Background: a double-acting piston works a vacuum valve through a central stem. Heights count from its stem-side face with the valve shut.

- Bore 90 mm. The cover's flat face, at height 32 mm, must stop the piston after 14 mm.
- Closing air enters through a 4 mm hole in that face, 31 mm off the axis, and must act at once.
- Stem: 8 mm end, plain up to height 6.5 mm and threaded M8 above, with a 16 mm washer under the piston and another under the nut above. No air may pass along the thread.
- Two nested springs, 36 and 28 mm outside, need 40.5 mm of length and end at height 47 mm, inside the cover.
- A fixed air tube, 5.95 mm across, passes through 24 mm off the axis, sealed while the piston slides.
- An indicator rod with an 8 mm long M4 thread stands opposite, 23 mm off the axis.
- 5 bar on either side, up to 150 °C.
- 500 a year, and weight counts.

The stop fixes the height: 32 − 14 = 18 mm. I turn the piston from 6061-T6 for low weight.

The springs must start at 47 − 40.5 = 6.5 mm, so a 37 mm pocket goes down to a 6.5 mm web. Taking each sector as a plain cantilever from the washer's edge, air and springs give about 200 MPa, only just under the yield at 150 °C, which is about 210 MPa (276 MPa cold). The real web also has hoop support.

Only a ring round the pocket, about 56 mm across, reaches 18 mm. The rim outside it is 1 mm lower, so closing air from the hole spreads over the piston even when it rests on the cover.

The piston is 89.6 mm across. One groove holds a guide band, which keeps metal off the bore. The other has an 84.9 mm root, which squeezes a 3 mm O-ring by 15%. A small recess at the hub takes an O-ring that seals the stem. The tube's hole has its own O-ring groove, and the M4 thread is blind so that it cannot leak.

The part in OpenSCAD (millimetres):

```openscad
// Piston. The raised ring round the spring pocket is the opening stop.

$fn = 192;

EDGE = 0.3;
STEM_THREAD = 8;
BORE = 90;
PISTON_T = 18;
PISTON_WEB = 6.5;
PISTON_STOP_D = 56;
HUB_HOLE_D = 8.1;
POCKET_D = 37;
BAND_GROOVE = [87, 2, 6];          // root diameter, start, width
PISTON_GROOVE = [84.9, 10.5, 3.8];
SLIDE_GROOVE = [8.5, 3, 2];        // root diameter, depth below the top, width
ROD_HOLE_D = 6.2;
ROD_THREAD = 8;
ROD_Y = 23;
AIR_Y = -24;

d = BORE - 0.4;
rim = PISTON_T - 1;
eps = 0.01;

// Revolves an outline of [diameter, z] corners about Z.
module turn(corners) {
    rotate_extrude()
        polygon([for (c = corners) [c[0] / 2, c[1]]]);
}

// A round hole along Z, from start up to end.
module hole(d, start, end, place = [0, 0]) {
    translate([place[0], place[1], start])
        cylinder(d = d, h = end - start);
}

// A blind thread down from face, with the core hole one and a half pitches deeper.
module tapped(d, pitch, depth, face, place = [0, 0]) {
    hole(d, face - depth, face + eps, place);
    hole(d - pitch, face - depth - 1.5 * pitch, face + eps, place);
}

module groove(face_d, size) {
    root_d = size[0];
    start = size[1];
    width = size[2];
    turn([[face_d, start], [root_d, start], [root_d, start + width], [face_d, start + width]]);
}

// A hole with an O-ring groove, for the air tube.
module slide_hole(y, top) {
    root = SLIDE_GROOVE[0];
    below = SLIDE_GROOVE[1];
    width = SLIDE_GROOVE[2];
    hole(ROD_HOLE_D, -eps, top + eps, [y, 0]);
    hole(root, top - below - width, top - below, [y, 0]);
}

module piston() {
    difference() {
        turn([
            [HUB_HOLE_D, EDGE], [HUB_HOLE_D + 2 * EDGE, 0],
            [d - 2 * EDGE, 0], [d, EDGE],
            [d, rim - EDGE], [d - 2 * EDGE, rim],
            [PISTON_STOP_D + 2, rim], [PISTON_STOP_D, PISTON_T], [POCKET_D, PISTON_T],
            [POCKET_D, PISTON_WEB], [HUB_HOLE_D, PISTON_WEB]
        ]);
        hole(STEM_THREAD + 2.4, PISTON_WEB - 2, PISTON_WEB + eps);
        groove(BORE, BAND_GROOVE);
        groove(BORE, PISTON_GROOVE);
        slide_hole(AIR_Y, PISTON_T);
        tapped(4, 0.7, ROD_THREAD + 1.5, PISTON_T, [ROD_Y, 0]);
    }
}

piston();
```
